The sprayer stands on two of these, one along each side. Measure from the middle of its length. Leg fittings sit at 65 mm either way; each is 38 mm long, holds a 20 mm round member and is crossed at its centre by an M3 bolt, tilted 20° from horizontal. A soft sleeve, 126 mm long, is stretched over each end as a foot, and bought plugs close any open ends.

Fully loaded, the aircraft's centre of mass is about 320 mm above ground, midway along. It must not tip over its nose or tail on a 25° bank. In a bad landing one extreme end takes 525 N upward, and no lasting bend is allowed. Mud, water and fertiliser are normal. Make 300 a year, as light as the load permits.

To stand on a 25° bank it must reach 320 × tan 25° = 149 mm each way. I use 496 mm overall: the 248 mm half-length holds to about 38° and leaves room for both feet outside the leg fittings.

The landing load bends it most where it leaves a fitting, 84 mm from the middle: 525 N × 164 mm = 86 N m. A 20 × 1 mm tube has a section modulus of 270 mm³, so the stress is 319 MPa. 7075-T6 yields near 500 MPa; 6061-T6, near 275, would stay bent.

The tube weighs about 83 g. It is sawn, drilled and anodised against fertiliser. The 3.4 mm bolt holes follow the bolts' 20° tilt, so they break the wall near mid-height, where landing stresses the tube less.

The model, in FreeCAD:

```python
"""Skid, drawn with its bolt holes level; as fitted it is turned 20° about its length."""

import FreeCAD as App
import Part
from FreeCAD import Vector

CLEAR = {3: 3.4, 4: 4.5, 6: 6.6}  # ISO 273 medium holes
TUBE_WALL = 1
LEG_X = 65
SKID_D = 20
SKID_L = 496

OUT = Vector(1, 0, 0)
LEFT = Vector(0, 1, 0)

start = Vector(-SKID_L / 2, 0, 0)
skid = Part.makeCylinder(SKID_D / 2, SKID_L, start, OUT)
skid = skid.cut(Part.makeCylinder(SKID_D / 2 - TUBE_WALL, SKID_L, start, OUT))
for x in (-LEG_X, LEG_X):
    skid = skid.cut(Part.makeCylinder(CLEAR[3] / 2, 2 * SKID_D, Vector(x, -SKID_D, 0), LEFT))

result = skid
Part.show(result)
```
